- Job: lead 80 L/s of water from a fire monitor's turning base to its tilt joint, and carry the aiming head. 300 a year, outdoors.
- Datum: pan axis x = y = 0; z up from the inlet face.
- Below, a sleeve's spigot rises 23 mm from z = 171: square thread 116.8 mm across, lead 4 mm, then an O-ring land of 109.8 mm.
- At x = −108, z = 427 a housing's spigot points to −x: twelve lugs, 132 mm across, 12 to 17.5 mm in, then an O-ring land of 121.8 mm up to 26 mm.
- That housing's drive tube, 42 mm thick, lies along y at x = −84, z = 355. It can't swing past this part.
- Both spigots have slots at ±y, 7 mm in, for 5.5 mm dog points.
- A cable clip with an M4 screw sits at x = −131, z = 502.
- Worst load: 16 bar, with 6.9 kN recoil through x = 10, z = 427.

The water must go round the drive tube and come back to the tilt joint, so the passage bends through a changing, flattened section. At this volume that means A356, sand cast round one core and heat-treated to T6; as cast it would yield at roughly 85 MPa, too little for the neck. The wall is 7 mm. Over the last rows before the upper collar it grows inward to 11 mm, because the recoil's moment enters there, and an 8 mm blend joins neck and collar. This neck is the weak spot: an estimated 147 MPa at 16 bar against yield at 165 MPa, still to be tested.

The lower socket is milled with the sleeve's square thread. The upper one can't be a thread, as the tube blocks a full turn, so twelve lips, 12 mm deep, form a bayonet. Deeper in each socket, a smooth bore of 110 or 122 mm receives the O-ring. Two M8 holes per collar take dog-point screws, which carry the torque and come out again. A small boss on top is tapped M4 for the clip.

The model, in CadQuery:

```python
"""Loop."""

import math
import cadquery as cq

TILT_Z = 427
TILT_WORM_X = -84
WALL = 7
STOCK = 3
COARSE = {3: 0.5, 4: 0.7, 5: 0.8, 6: 1, 8: 1.25, 10: 1.5, 12: 1.75}
INNER_LAND_R = 57
OUTER_LAND_R = 63
LOWER_COLLAR_R, LOWER_COLLAR_Z, LOWER_COLLAR_L, LOWER_SOCKET_L = 66.5, 171, 28, 24
UPPER_COLLAR_R, UPPER_COLLAR_W, UPPER_COLLAR_L, UPPER_SOCKET_L = 71, -24, 31, 26.5
UPPER_COLLAR_X = TILT_WORM_X + UPPER_COLLAR_W
COLLAR_LEAD, COLLAR_DEPTH, COLLAR_TURNS, COLLAR_THREAD_Z = 4, 1.5, 4, (2, 14.5)
BAYONET_LUGS, BAYONET_H, BAYONET_LIP, BAYONET_END = 12, 3, 12, 17.5
BAYONET_TURN = 180 / BAYONET_LUGS
BAYONET_CORNER = 3
SEAL_STEP = 2
COLLAR_SCREW = (8, 12)
COLLAR_SCREW_Z = 7
COLLAR_SCREW_ANGLES = (90, 270)
LOOP_ROWS = [(56, 190, -56, 190, 56, 2), (53, 224, -57, 202, 57, 2.1), (41, 256, -60, 211, 58, 2.2), (18, 283, -65, 218, 59, 2.5),
             (-13, 302, -74, 222, 60, 2.7), (-48, 314, -86, 223, 61, 2.9), (-80, 320, -104, 223, 62, 3), (-106, 322, -132, 225, 63, 3),
             (-125, 324, -165, 232, 63, 3), (-139, 330, -199, 250, 64, 3), (-147, 339, -228, 278, 65, 3), (-150, 348, -246, 318, 66, 2.9),
             (-150, 356, -251, 363, 66, 2.8), (-149, 363, -239, 408, 64, 2.5), (-146, 369, -212, 447, 61, 2.3), (-140, 372, -173, 473, 57, 2.1),
             (-130, 372, -130, 482, 55, 2)]
NECK_WALLS = (8, 10, 11)
NECK_BLEND = 8
CLIP_X = -131
X, Y, Z = cq.Vector(1, 0, 0), cq.Vector(0, 1, 0), cq.Vector(0, 0, 1)


def radial(angle, radius=1, z=0):
    return cq.Vector(radius * math.cos(math.radians(angle)), radius * math.sin(math.radians(angle)), z)


def spin(points, place):
    """Revolves a half section of (radius, z) points about the z axis of place."""
    return cq.Workplane("XZ").polyline(points).close().revolve(360, (0, 0, 0), (0, 1, 0)).val().moved(place)


def cored(points):
    """Closes a contour to the axis."""
    return [(0, points[0][1]), *points, (0, points[-1][1])]


def tapped(d, start, depth, tip=140):
    """A blind thread down from start, drilled three pitches deeper."""
    pitch = COARSE[d]
    drill_r, drill_depth = (d - pitch) / 2, depth + 3 * pitch
    point = drill_r / math.tan(math.radians(tip / 2))
    return spin([(0, 0), (d / 2, 0), (d / 2, -depth), (drill_r, -depth), (drill_r, -drill_depth), (0, -drill_depth - point)], cq.Location(start))


def collar_groove():
    """Floor, open side, width and inner end of the groove of the lower collar's thread."""
    return INNER_LAND_R + COLLAR_DEPTH, INNER_LAND_R - COLLAR_DEPTH, COLLAR_LEAD / 2, COLLAR_THREAD_Z[1]


def collar_thread(body, place):
    """Cuts the right-hand groove of the collar's thread, half a turn at a time."""
    floor, mouth, width, z = collar_groove()
    section = [(floor, z - width / 2), (mouth, z - width / 2), (mouth, z + width / 2), (floor, z + width / 2)]
    helix = cq.Wire.makeHelix(COLLAR_LEAD, COLLAR_LEAD / 2, floor)
    half_turn = cq.Workplane("XZ").polyline(section).close().sweep(helix, isFrenet=True).val()
    for turn in range(-COLLAR_TURNS, 0):
        for part in (0, 0.5):
            step = cq.Location((0, 0, (turn + part) * COLLAR_LEAD), (0, 0, 1), 360 * part)
            body = body.cut(half_turn.moved(place * step))
    return body


def bayonet_gap():
    """Floor, open side and half width of the gap between two lips of the socket."""
    return OUTER_LAND_R + BAYONET_H + 0.2, OUTER_LAND_R - 9, 10.3


def bayonet_gaps(place):
    floor, mouth, half = bayonet_gap()
    gaps = (
        cq.Workplane("XY")
        .polarArray((floor + mouth) / 2, BAYONET_TURN, 360, BAYONET_LUGS)
        .rect(abs(mouth - floor), 2 * half)
        .extrude(BAYONET_LIP + 0.5)
        .edges("|Z")
        .fillet(BAYONET_CORNER)
    )
    return gaps.val().moved(place)


def duct_section(x0, z0, x1, z1, half, fullness, wall):
    middle, reach = cq.Vector((x0 + x1) / 2, 0, (z0 + z1) / 2), cq.Vector((x0 - x1) / 2, 0, (z0 - z1) / 2)
    reach = reach - reach.normalized() * wall
    points = []
    for step in range(20):
        c, s = math.cos(step * math.pi / 10), math.sin(step * math.pi / 10)
        n = fullness if c > 0 else 1.5 + fullness / 4
        points.append(middle + (reach * c + Y * ((half - wall) * s)) * (1 / (abs(c) ** n + abs(s) ** n) ** (1 / n)))
    return cq.Wire.assembleEdges([cq.Edge.makeSpline(points, periodic=True, parameters=list(range(21)))])


def duct(rows, wall=0, last_walls=()):
    """A waterway lofted through its rows; with a wall, the room inside it."""
    walls = [wall] * (len(rows) - len(last_walls)) + list(last_walls)
    return cq.Solid.makeLoft([duct_section(*row, thickness) for row, thickness in zip(rows, walls)])


LOWER_COLLAR = cq.Location((0, 0, LOWER_COLLAR_Z))
UPPER_COLLAR = cq.Location(cq.Plane(cq.Vector(UPPER_COLLAR_X, 0, TILT_Z), Z, X * -1))
COLLARS = [(LOWER_COLLAR, LOWER_COLLAR_R, LOWER_COLLAR_L, INNER_LAND_R, LOWER_SOCKET_L), (UPPER_COLLAR, UPPER_COLLAR_R, UPPER_COLLAR_L, OUTER_LAND_R, UPPER_SOCKET_L)]
CLIP_BOSS = cq.Vector(CLIP_X, 0, TILT_Z + UPPER_COLLAR_R + 4)


def loop_casting():
    casting = cq.Workplane(obj=duct(LOOP_ROWS))
    for place, radius, length, _, _ in COLLARS:
        casting = casting.union(spin(cored([(radius, -STOCK), (radius, length - 2.5), (radius - 0.7, length - 0.7), (radius - 2.5, length),
                                            (59, length + 1.5), (52, length + 7)]), place))
    casting = (
        casting.edges()
        .filter(lambda edge: edge.geomType() == "BSPLINE" and edge.positionAt(0.5).z > TILT_Z - UPPER_COLLAR_R)
        .fillet(NECK_BLEND)
    )
    return casting.union(cq.Solid.makeCone(12 / 2, 15 / 2, 9, CLIP_BOSS + Z, Z * -1))


COLLAR_ROOMS = [(INNER_LAND_R + COLLAR_DEPTH + 0.3, COLLAR_THREAD_Z[1] - 1.25, COLLAR_THREAD_Z[1] + 1.25), (bayonet_gap()[0], BAYONET_LIP, BAYONET_END + 0.5)]

loop = collar_thread(loop_casting(), LOWER_COLLAR)
loop = loop.cut(duct(LOOP_ROWS, WALL, NECK_WALLS))
for (place, radius, _, socket_r, depth), (room_r, lip, floor) in zip(COLLARS, COLLAR_ROOMS):
    seal_r = socket_r - SEAL_STEP
    loop = loop.cut(spin(cored([(radius + 1, -STOCK - 1), (radius + 1, 0), (socket_r + 0.5, 0), (socket_r, 0.5), (socket_r, lip), (room_r, lip), (room_r, floor),
                                (seal_r + 0.8, floor), (seal_r, floor + 0.8), (seal_r, depth)]), place))
loop = loop.cut(bayonet_gaps(UPPER_COLLAR))
for place, radius, *_ in COLLARS:
    for angle in COLLAR_SCREW_ANGLES:
        screw = cq.Solid.makeCylinder(COLLAR_SCREW[0] / 2, COLLAR_SCREW[1], radial(angle, radius + 1, COLLAR_SCREW_Z), radial(angle, -1))
        loop = loop.cut(screw.moved(place))
loop = loop.cut(cq.Solid.makeCylinder(14 / 2, 2, CLIP_BOSS, Z))
loop = loop.cut(tapped(4, CLIP_BOSS, 6.6))

result = loop
```
